- Right half of the innermost box of a telescopic boom. The left half meets it on the centre plane.
- Datum: the box's rear end, the top of its back, the centre plane.
- It slides in a box 156 mm wide and 226 mm high inside, with chamfered lower corners, on pads that need 8 mm all round.
- Rear pads, 160 mm long, centred 92 mm from the end: on the back 44 mm off centre, on the side 32 mm down, on the belly 22 mm off centre. Each has two M5 screws, 108 mm apart.
- Tilt cylinder boss, 56 mm: 1365 mm along, 60 mm down, 63 kN. Its pin's M6 keeper screw is 48 mm behind.
- Hydraulic ports to reach by hand: 1210 to 1262 mm along, 92 mm down.
- A 15 mm nose plate laps the side from 1868 mm on, 16 to 166 mm down.
- Bending: 13 kN·m. 40 a year.

The pads' 8 mm leaves a box of 140 x 210 mm. Made as two halves, each is an open profile that a press brake can fold with three bends, and the seams lie on back and belly, away from the pads. The lower corner is a chamfer of 28.6 mm, whose short, stiff wall can carry a pad.

At 13 kN·m the closed box in 6 mm S355 sees about 63 MPa (I = 22.7 x 10⁶ mm⁴, 111 mm to the belly). The inside bend radius is 8 mm.

The half is 1940 mm long. Its side runs on 90 mm further as a tongue behind the nose plate, so the plate's load enters over a longer lap. The boss hole is 56.4 mm, to slip in and weld.

The hand hole is 180 x 76 mm, centred 1185 mm along and 96 mm down. That is close to the neutral axis, where it costs almost no bending stiffness. Four M6 threads hold its cover.

CAD program (FreeCAD, mm):

```python
"""Right inner shell. x runs forward along the boom, y upward and z to the right.
The rear end is at x = 135, the top of the back at y = -30 and the centre plane at z = 0."""

import FreeCAD as App
import Part
from FreeCAD import Vector
from math import atan2, cos, degrees, radians, sin, sqrt, tan

FLAG_REACH = 48
SLIP = 0.2
OUTER = (100, 0, -280, 42, 8, 12)
SLIDING_WALL, SLIDING_BEND, GAP, BELLY_GAP = 6, 8, 8, 18
INNER_S = (135, 2075)
PAD = (160, 24)
STOP_L = 12
STOP_PLAY = 0.2
REAR_PAD_IN = 26
REAR_PAD_N = -62
REAR_PAD_BELLY = 22
REAR_SCREWS = (-54, 54)
HATCH = (180, 76)
HATCH_SCREW = (100, 30)
HATCH_N = -126
HATCH_S = (1180, 1655, 1320)
TILT_FOOT = (1500, -90)
NOSE_N = (-196, -46)
TONGUE_END = 2165
TILT_BOSS = 56


def polar(r, angle, centre=(0, 0)):
    return centre[0] + r * cos(radians(angle)), centre[1] + r * sin(radians(angle))


def corners_of(half_u, half_v, centre=(0, 0)):
    return [(centre[0] + i * half_u, centre[1] + j * half_v) for i in (-1, 1) for j in (-1, 1)]


def heading(a, b):
    return degrees(atan2(b[1] - a[1], b[0] - a[0]))


def beside(points, by):
    """The open line that runs `by` to the right of the given one."""
    ways = [heading(a, b) for a, b in zip(points, points[1:])]
    turns = [(a, (b - a + 180) % 360 - 180) for a, b in zip([ways[0], *ways], [*ways, ways[-1]])]
    return [polar(by / cos(radians(turn / 2)), way + turn / 2 - 90, p) for p, (way, turn) in zip(points, turns)]


def nested(section, belly_gap):
    """The boom section that slides in this one. Its chamfers have the same gap as its belly."""
    half, top, bottom, cham, t, _ = section
    side, low = t + GAP, t + belly_gap
    return half - side, top - side, bottom + low, cham - side + (sqrt(2) - 1) * low, SLIDING_WALL, SLIDING_BEND


MIDDLE = nested(OUTER, BELLY_GAP)
INNER = nested(MIDDLE, GAP)


def pad_screws(s, *seats):
    """The screws of wear pads on the outside of a section. A seat is n, z and the way it looks."""
    return [(Vector(s + u, n, z), Vector(0, *way)) for n, z, way in seats for u in REAR_SCREWS]


def rear_pads(section, ends):
    """Top, side and belly. The load bears on the top, next to its corners."""
    half, top, bottom = section[:3]
    return pad_screws(ends[0] + STOP_L + STOP_PLAY + PAD[0] / 2, (top, half - REAR_PAD_IN, (1, 0)), (REAR_PAD_N, half, (0, 1)), (bottom, REAR_PAD_BELLY, (-1, 0)))


def rounded(points, radius):
    """The edges of an open line with rounded corners."""
    edges = []
    start = points[0]
    for a, p, b in zip(points, points[1:], points[2:]):
        to_a, to_b = (a - p).normalize(), (b - p).normalize()
        angle = to_a.getAngle(to_b) / 2
        reach = radius / tan(angle)
        first, last = p + to_a * reach, p + to_b * reach
        middle = p + (to_a + to_b).normalize() * (radius / sin(angle) - radius)
        edges.append(Part.LineSegment(start, first).toShape())
        edges.append(Part.Arc(first, middle, last).toShape())
        start = last
    edges.append(Part.LineSegment(start, points[-1]).toShape())
    return edges


def drill(d, depth, *places):
    """Holes that go in against the way each place looks."""
    return [Part.makeCylinder(d / 2, depth, point, way * -1) for point, way in places]


def block(x, y, z):
    """A box between two values on each axis."""
    return Part.makeBox(*(abs(b - a) for a, b in (x, y, z)), Vector(min(x), min(y), min(z)))


def shell(section, start, end):
    """The right half of a boom section, welded to the left one along its back and belly; the seams are ground flush."""
    half, top, bottom, cham, t, radius = section
    line = [(top, 0), (top, half), (bottom + cham, half), (bottom, half - cham), (bottom, 0)]
    outside = [Vector(start, n, z) for n, z in line]
    inside = [Vector(start, n, z) for n, z in reversed(beside(line, -t))]
    profile = Part.Wire([
        *rounded(outside, radius + t),
        Part.LineSegment(outside[-1], inside[0]).toShape(),
        *rounded(inside, radius),
        Part.LineSegment(inside[-1], outside[0]).toShape(),
    ])
    return Part.Face(profile).extrude(Vector(end - start, 0, 0))


def hand_hole(section, s):
    """An opening in the web, with tapped holes for its cover."""
    half, t = section[0], section[4]
    hole = block((s - HATCH[0] / 2, s + HATCH[0] / 2), (HATCH_N - HATCH[1] / 2, HATCH_N + HATCH[1] / 2), (half - t, half))
    hole = hole.makeFillet(30, [e for e in hole.Edges if abs(e.Length - t) < 0.01])
    screws = [(Vector(*p, half), Vector(0, 0, 1)) for p in corners_of(*HATCH_SCREW, (s, HATCH_N))]
    return [hole, *drill(6, t, *screws)]


half, t = INNER[0], INNER[4]
out = Vector(0, 0, 1)

part = shell(INNER, *INNER_S)
tongue = block((INNER_S[1], TONGUE_END), (NOSE_N[0] + 6, NOSE_N[1] - 6), (half - t, half))  # the web runs on under the nose plate
part = part.fuse(tongue).removeSplitter()

holes = drill(5, t, *rear_pads(INNER, INNER_S))
holes += drill(TILT_BOSS + 2 * SLIP, t, (Vector(*TILT_FOOT, half), out))
holes += hand_hole(INNER, HATCH_S[2])  # at the second cylinder's ports
holes += drill(6, t, (Vector(TILT_FOOT[0] - FLAG_REACH, TILT_FOOT[1], half), out))

result = part.cut(holes)
Part.show(result)
```
